- Driven wheel of the first gear stage in a lifting jack. It runs in oil.
- Mates with a motor pinion of 25 teeth, module 1.5, 20 degrees, 17 mm wide, at 82.5 mm centres. The ratio needed is 3.4.
- The motor gives 5.1 N m at 1400 rpm, in both directions, and briefly 7.7 N m against a hard stop.
- Sits on a 20 mm shaft against a shoulder, with a 6 x 6 x 14 mm parallel key. A bearing's face is 19 mm from the shoulder, and a 3 mm spacer goes between.
- A larger gear turns 2 mm behind the shoulder's plane, so nothing may project that way.
- The case leaves a round room of 136 mm.
- Six a year.

The ratio and the pinion give 85 teeth, and 1.5 x (25 + 85) / 2 is the 82.5 mm of centres. Over its tips the wheel measures 130.5 mm, which leaves 2.7 mm to the case all round.

The space between shoulder and spacer is 16 mm, so I fill it with teeth and make the wheel a plain flat disc. There is no room for a hub towards the other gear, and a thinned web would save little at six a year.

Against a hard stop the shaft carries 7.7 x 3.4 = 26 N m and the teeth 410 N, which bends them at only about 38 MPa. The key is worked harder: 2.6 kN on its flat flank, about 130 MPa. I use 42CrMo4, turned, hobbed and broached, with hardened teeth and a ground bore. The teeth are cut 0.1 mm thin for backlash.

The part in FreeCAD (millimetres):

```python
"""Fast wheel. Its axis is z; the shaft's shoulder lies at z = 106 and the spacer begins at z = 122."""

import math
import FreeCAD as App
import Part
from FreeCAD import Vector

SIDES = (-1, 1)  # the two flanks of a tooth
RUN = 0.06
B6004 = (20, 42, 12)


def polar(r, angle):
    return Vector(r * math.cos(math.radians(angle)), r * math.sin(math.radians(angle)), 0)


FAST_M = 1.5
FAST_WHEEL = 85
BACKLASH = 0.1
FAST_S = 106
FAST_W = 15
FAST_KEY = (6, 6, 14)


def arc(r, start, end):
    return Part.Arc(polar(r, start), polar(r, (start + end) / 2), polar(r, end)).toShape()


def spline(points):
    curve = Part.BSplineCurve()
    curve.interpolate(points)
    return curve.toShape()


def teeth(module, count):
    """A spur gear of 20 degrees, with a tooth on +x."""
    pitch = module * count / 2
    base, root, tip = pitch * math.cos(math.radians(20)), pitch - 1.25 * module, pitch + module
    involute = lambda r: math.degrees(math.tan(math.acos(base / r)) - math.acos(base / r))
    half = lambda r: 90 / count - math.degrees(BACKLASH / 2 / pitch) + involute(pitch) - involute(max(r, base))
    radii = [root + (tip - root) * k / 5 for k in range(6)]
    right, left = [spline([polar(r, side * half(r)) for r in radii]) for side in SIDES]
    tooth = [
        right,
        arc(tip, -half(tip), half(tip)),
        left,
        arc(root, half(root), 360 / count - half(root)),
    ]
    edges = [edge.rotated(Vector(0, 0, 0), Vector(0, 0, 1), 360 * k / count) for k in range(count) for edge in tooth]
    return Part.Face(Part.Wire(edges))


def keyway(bore, key, z0, z1):
    """DIN 6885 with a D10 width, in a hub, toward +x."""
    width = key[0] + RUN
    return Part.makeBox(keyway_top(bore, key), width, z1 - z0, Vector(0, -width / 2, z0))


def keyway_top(bore, key):
    return bore / 2 + key[1] / 2 - 0.2


wheel = teeth(FAST_M, FAST_WHEEL).translated(Vector(0, 0, FAST_S)).extrude(Vector(0, 0, FAST_W + 1))
wheel = wheel.cut(Part.makeCylinder(B6004[0] / 2, FAST_W + 1, Vector(0, 0, FAST_S)))
wheel = wheel.cut(keyway(B6004[0], FAST_KEY, FAST_S, FAST_S + FAST_W + 1))

result = wheel
Part.show(result)
```
